The right hand of a waiter robot lies palm up under the tray, as a hollow cover round the steel tube that bears the load. This part is the hand's lower half. Distances are forward from the wrist and sideways from the tube's axis. The tube is 22 mm thick and ends at 118 mm. The forearm's shell meets the hand at the wrist with a radius of 28 mm, and a centring disc 50.8 mm across reaches 6 mm into the hand. The upper half meets this one in the level plane through the axis. Two M6 screws with 10.5 mm heads are put in from below, 17 mm toward the robot's middle, at 65 and 110 mm. Each runs up through a 12 mm square post, which is welded to the tube's side and whose lower end lies 11.4 mm below the tube's axis. The hand carries only itself, is seen close up by seated guests, and is needed 300 times a year.

Only looks, room for the tube with its posts and access to two screws shape this part, so a thin painted shell will do. It is vacuum-formed from ABS with a 2.5 mm wall. The level split suits this: the rounded back and the undersides of thumb and fingers all lift straight off the tool.

The wrist is round at 28 mm radius to run on from the forearm, and its inside fits the centring disc with 0.1 mm for adhesive. From there the hand flattens and widens over the tube. Four fingers, each 24 mm thick, reach up to 166 mm from the wrist and turn inward under the tray, while the thumb lies outward.

Two 12 mm holes let the screws' heads through with 0.75 mm to spare all round, so the tray's supports can be taken off without opening the bonded hand.

The model, in build123d:

```python
"""Hand back right."""

import functools
import math
from build123d import *

THIN_WALL = 2.5
SEAM = 0.09
WRIST_Y = -195
WRIST_R = 28
HAND = [(-16, WRIST_R, WRIST_R), (12, WRIST_R, WRIST_R), (35, 31, 22), (65, 37, 19.5), (95, 39, 18), (115, 37, 16), (130, 30, 11),
        (142, 18, 6)]  # from the wrist, half width, half height
HAND_TURN = 20  # the palm curves in by so much under the tray
DIGITS = [((12, 44), (48, 82), 11.5), ((15, 85), (5, 148), 12), ((0, 85), (-12, 154), 12), ((-14, 85), (-28, 149), 12), ((-29, 85), (-42, 138), 12)]  # root, tip, radius
BUFFER_POST = 12
BUFFER_POST_YS = (WRIST_Y - 65, WRIST_Y - 110)
CORE_D = 22


def even(rows, count):
    """Rows at even steps, on curves that pass through the given ones and never overshoot them."""
    steps = [math.hypot(b[0] - a[0], max(abs(v - u) for u, v in zip(a[1:4], b[1:4]))) for a, b in zip(rows, rows[1:])]
    rates = [[(v - u) / h for u, v in zip(a, b)] for a, b, h in zip(rows, rows[1:], steps)]
    slopes = [rates[0], *([2 * p * q / (p + q) if p * q > 0 else 0 for p, q in zip(a, b)] for a, b in zip(rates, rates[1:])), rates[-1]]
    out = []
    for i in range(count):
        s, k = i * sum(steps) / (count - 1), 0
        while k < len(steps) - 1 and s > steps[k]:
            s, k = s - steps[k], k + 1
        t, h = s / steps[k], steps[k]
        out.append([(1 + 2 * t) * (1 - t) ** 2 * a + t * (1 - t) ** 2 * h * p + t * t * (3 - 2 * t) * b + t * t * (t - 1) * h * q
                    for a, b, p, q in zip(rows[k], rows[k + 1], slopes[k], slopes[k + 1])])
    return out


def oval(half, down, up, fullness, count=32):
    """Points round a superellipse whose lower and upper halves differ in height."""
    turns = [(math.cos(math.tau * k / count), math.sin(math.tau * k / count)) for k in range(count)]
    reach = [(abs(c) ** fullness + abs(s) ** fullness) ** (-1 / fullness) for c, s in turns]
    return [(half * r * c, (up if s > 0 else down) * r * s) for r, (c, s) in zip(reach, turns)]


def closed_curve(points):
    """A spline round a ring of points that keeps the ring's symmetry."""
    at = lambda k: points[k % len(points)]
    ways = [((at(k + 1) - at(k - 1)) * 8 - at(k + 2) + at(k - 2)) / 12 for k in range(len(points))]
    return Wire([Edge.make_spline(points, tangents=ways, periodic=True, parameters=list(range(len(points) + 1)), scale=False)])


def lofted(rings, depth=0.0):
    """A smooth solid through rings of points, its surface sunk by depth along the normal; the end rings stay flat."""
    axis = (rings[0][1] - rings[0][0]).cross(rings[0][len(rings[0]) // 3] - rings[0][0]).normalized()
    wires, last = [], len(rings) - 1
    for i, ring in enumerate(rings):
        below, above = rings[max(i - 1, 0)], rings[min(i + 1, last)]
        moves = [(ring[(k + 1) % len(ring)] - ring[k - 1]).cross(above[k] - below[k]).normalized() * -depth for k in range(len(ring))]
        if i in (0, last):
            mean = sum(m.dot(axis) for m in moves) / len(moves)
            moves = [m + axis * (mean - m.dot(axis)) for m in moves]
        wires.append(closed_curve([p + m for p, m in zip(ring, moves)]))
    return Solid.make_loft(wires)


def between(x=(-700, 700), y=(-700, 700), z=(-700, 1700)):
    """The room between trim planes."""
    return Solid.make_box(x[1] - x[0], y[1] - y[0], z[1] - z[0], Plane((x[0], y[0], z[0])))


@functools.cache
def hand_body(depth=0.0, past=0.0):
    """The left hand, palm up, about the core's axis at the wrist; past runs the wrist on in a short cone."""
    rows = even([(s, half, high, high) for s, half, high in HAND], 20)
    with BuildPart() as body:
        add(lofted([[Vector(x - HAND_TURN * (max(s, 0) / HAND[-1][0]) ** 2, -s, z) for x, z in oval(half, down, up, 2 + 0.6 * math.sin(math.pi * max(s, 0) / HAND[-1][0]) ** 2, 24)]
                    for s, half, down, up in rows], depth))
        for root, tip, radius in DIGITS:
            root, tip = (Vector(x, -s, 0) for x, s in (root, tip))
            with BuildSketch(Plane((root + tip) / 2, x_dir=tip - root, z_dir=(0, 0, 1))):
                SlotCenterToCenter((tip - root).length, 2 * (radius - depth))
                split(bisect_by=Plane.XZ)
            revolve(axis=Axis(root, tip - root))
        if past:
            add(Solid.make_cone(WRIST_R - depth + 0.3, 0, past, Plane((0, -HAND[0][0] - 0.6, 0), (1, 0, 0), (0, 1, 0))))
    return body.part


FRONT_HALF = (-700, -SEAM)
BUFFER_INSET = (CORE_D + BUFFER_POST) / 2
HAND_BACK_HOLES = [(-BUFFER_INSET, y - WRIST_Y, 12) for y in BUFFER_POST_YS]  # a key reaches the bearer screws


def hand_shell(way, holes):
    with BuildPart() as shell:
        add(hand_body() & between(y=FRONT_HALF, z=sorted((way * SEAM, way * 100))))
        add(hand_body(THIN_WALL, 15), mode=Mode.SUBTRACT)
        for x, y, diameter in holes:
            with Locations((x, y)):
                Cylinder(diameter / 2, 80, mode=Mode.SUBTRACT)
    return shell.part


def make_hand_back_left():
    return hand_shell(-1, HAND_BACK_HOLES)


piece = make_hand_back_left()

with BuildPart() as part:
    mirror(piece, about=Plane.YZ)

result = part.part
```
